Carries the rear bearings of a 50,000 rpm spindle and lets them follow the shaft as it grows with heat. Positions count from the floor of the bore it slides in.
- Bore: hardened, 33.000 to 33.006 mm, straight to 20.8 mm; then a room 35 mm across.
- Eight springs, 4.5 mm across on a 27 mm circle, push it rearward with 122 N. In work it stands 0.3 mm off the floor.
- A 2.5 mm pin, 13 mm off the axis, stands 2.5 mm above the floor and may stop it turning.
- Bearings: two of 26 mm outside, stack from 4.5 to 23.5 mm; front shoulder bore 21.5 mm.
- An M27 x 0.5 lid clamps the outer rings from the rear. It is tightened with the sleeve in place, and the housing reaches 27 mm.
- Radial load 61 N, with vibration; grease must stay in.
- 500 a year.

It has to slide by hundredths for years without seizing or rattling. The outside is ground to 32.99 mm, which gives 0.008 to 0.020 mm of play in the bore. Two O-rings in grooves near the ends of the guided length centre it, damp it and hold the grease. They are squeezed only 15%, so the springs can still move it.

I choose 16MnCr5, case hardened for the sliding face and the bearing seat; the thread is kept soft. After turning, the outside and the 26.006 mm seat are ground in one holding, true within 0.008 mm.

A 4.2 mm front wall takes the springs' push and forms the bearing shoulder. A 2.8 mm hole, 3 mm deep, fits loosely over the pin, which only stops rotation.

The pin shouldn't take the lid's tightening torque, so the sleeve is 30.7 mm long and ends 4 mm beyond the housing. Two flats 30 mm apart there take a thin spanner.

CAD program (CadQuery, mm):

```python
"""Sliding sleeve. Its front face is z = 0, 0.3 mm behind the floor of the bore, and z points to the rear.
Sizes ending in _X are stations along the spindle, on which that floor lies at 146."""

import math
import cadquery as cq

EDGE = 0.3  # broken edge
LEAD = 0.5  # lead-in of seats and spigots
CLOSE, SEAT_PLAY = 0.01, 0.006  # play between faces that are ground to match, and round a bearing's outer ring
END_GAP = 0.3
DOWEL_HOLE = 2.8
CORD, THIN_CORD = 1.5, 1  # O-ring cords
SEAL_WIDTH = {CORD: 2, THIN_CORD: 1.5}
REAR_OD = 26
REAR_W = 8
REAR_SEAT_D = REAR_OD + SEAT_PLAY
REAR_SPACER = 3
REAR_ABUT_D = 21.5
REAR_BEARING_X = 150.5
REAR_NUT_X = REAR_BEARING_X + 2 * REAR_W + REAR_SPACER
SUPPORT_X = 137
SUPPORT_FLOOR = 9
SLEEVE_D = 33
SLEEVE_X = SUPPORT_X + SUPPORT_FLOOR + END_GAP
GUIDE_R = 13
GUIDE_HOLE_DEPTH = 3
SLEEVE_WALL, SLEEVE_L = REAR_BEARING_X - SLEEVE_X, 177 - SLEEVE_X
SLEEVE_AF, SLEEVE_FLATS = 30, 3.5
SLEEVE_SEALS = [(SLEEVE_D - 1.7 * THIN_CORD, z, SEAL_WIDTH[THIN_CORD]) for z in (2.5, 18)]  # squeezed 15%, so that they slide lightly
LID_THREAD = 27
SLEEVE_RELIEF = (REAR_OD + 0.5, SLEEVE_WALL, 1.5)
SLEEVE_THREAD_RELIEF = (LID_THREAD + 0.3, REAR_NUT_X - SLEEVE_X - 0.7, 1.5)
SLEEVE_OUTSIDE = [(SLEEVE_D - CLOSE, 0, 0.4), (SLEEVE_D - CLOSE, SLEEVE_L, EDGE)]
SLEEVE_INSIDE = [(REAR_ABUT_D, 0, EDGE), (REAR_ABUT_D, SLEEVE_WALL, EDGE), (REAR_SEAT_D, SLEEVE_WALL), (REAR_SEAT_D, SLEEVE_THREAD_RELIEF[1] - LEAD),
                 (REAR_OD + LEAD, SLEEVE_THREAD_RELIEF[1]), (LID_THREAD, SLEEVE_THREAD_RELIEF[1]), (LID_THREAD, SLEEVE_L, 0.2)]
GUIDE_AT = (GUIDE_R, 0)


def chamfered(corners, side):
    """The points (radius, z) of an outline with its chamfers cut; side is 1 outside and -1 in a bore."""
    points = [(c[0] / 2, c[1]) for c in corners]
    around = [(points[0][0] - side, points[0][1]), *points, (points[-1][0] - side, points[-1][1])]
    out = []
    for before, here, after, corner in zip(around, points, around[2:], corners):
        if len(corner) < 3:
            out.append(here)
            continue
        for other in (before, after):
            share = corner[2] / math.dist(here, other)
            out.append((here[0] + (other[0] - here[0]) * share, here[1] + (other[1] - here[1]) * share))
    return out


def turned(outside, inside):
    """A round piece about z, from the outlines of its outside and its bore."""
    section = chamfered(outside, 1) + chamfered(inside, -1)[::-1]
    return cq.Workplane("XZ").polyline(section).close().revolve(360, (0, 0, 0), (0, 1, 0))


def ring_grooves(grooves, reach):
    """Grooves about z that are open toward the diameter reach."""
    section = cq.Workplane("XZ")
    for bottom, z, width in grooves:
        section = section.moveTo(min(bottom, reach) / 2, z).rect(abs(reach - bottom) / 2, width, centered=False)
    return section.revolve(360, (0, 0, 0), (0, 1, 0))


def outside_flats(across, z, length):
    """What a mill takes away beyond two flats, from z toward the front."""
    return (
        cq.Workplane("XY", origin=(0, 0, z))
        .pushPoints([(0, 0.75 * across), (0, -0.75 * across)])
        .rect(across, across / 2)
        .extrude(-length)
    )


guide_hole = cq.Workplane("XY").center(*GUIDE_AT).circle(DOWEL_HOLE / 2).extrude(GUIDE_HOLE_DEPTH)

sleeve = (
    turned(SLEEVE_OUTSIDE, SLEEVE_INSIDE)
    .cut(ring_grooves([SLEEVE_RELIEF, SLEEVE_THREAD_RELIEF], REAR_OD))
    .cut(ring_grooves(SLEEVE_SEALS, SLEEVE_D))
    .cut(outside_flats(SLEEVE_AF, SLEEVE_L, SLEEVE_FLATS))
    .cut(guide_hole)
)

result = sleeve
```
